- Hinge pin for a light plastic cover, under 100 g, swung by hand through 105°.
- Datum: middle of the hinge, on the pin's axis.
- Fixed metal block with three lugs, reamed 4.0 in line: one spans ±3.4, the outer two run from 20.8 to 26.5 on each side. The lugs are 10 across.
- The cover's knuckles fill the spaces between and are bored 4.2.
- An M2 set screw in each outer lug, at ±23.65, bears on the pin from the side.
- The pin goes in from the right by hand and must stop at the right depth.
- Outdoor use.
- Quantity: 1,500 a year.

The bores settle the diameter: 3.95 mm slides into the reamed lugs with 0.05 of play and lets the cover turn freely in its 4.2 holes. The set screws hold the pin still, so the wear is between steel and the plastic knuckles.

The shank is 53 mm long and ends flush with the left lug. A head 6.5 across and 1.2 thick stops it against the right one, within the lug's 10 mm. A 0.4 chamfer at the leading end finds its way through the row of holes.

I turn it from stainless 1.4305 and leave it bare. At more than 13 diameters long it would bend away from the tool, so the tail has a small centre hole for the lathe's tailstock. In a plain 90° cone, a 60° lathe centre would bear on its tip alone. The hole is therefore a 60° cone, 1.6 across at the mouth, with a 0.8 pilot drilled 1.8 deep: the centre's tip reaches 1.4 deep, so the pilot clears it by 0.4. The head gets a slot 1 wide and 0.6 deep, milled afterwards.

Outdoor use settles the material. Blackened free-cutting steel would fall short: that finish keeps rust off only while it is oiled, and rust would jam the pin in its 0.05 of play. Stainless 1.4305 turns well and needs no coating.

The model, in CadQuery:

```python
"""Cover pin, of stainless steel 1.4305."""

import cadquery as cq

HINGE_PIN = 4
LUG_X = (20.8, 26.5)
PIN_HEAD, PIN_SLOT, PIN_PLAY, PIN_LEAD = (6.5, 1.2), (1, 0.6), 0.05, 0.4
PIN_CENTRE = (0.8, 1.6, 60, 1.8)  # pilot, mouth, angle, depth

(d, high), end = PIN_HEAD, LUG_X[1]

result = (
    cq.Workplane("XY", origin=(0, 0, -end))
    .circle((HINGE_PIN - PIN_PLAY) / 2)
    .extrude(2 * end)
    .faces("<Z")
    .edges()
    .chamfer(PIN_LEAD)
    .faces(">Z")
    .workplane()
    .circle(d / 2)
    .extrude(high)
    .faces(">Z")
    .workplane()
    .rect(2 * d, PIN_SLOT[0])
    .cutBlind(-PIN_SLOT[1])
    .faces("<Z")
    .workplane()
    .cskHole(*PIN_CENTRE)  # for the lathe's centre
)
```
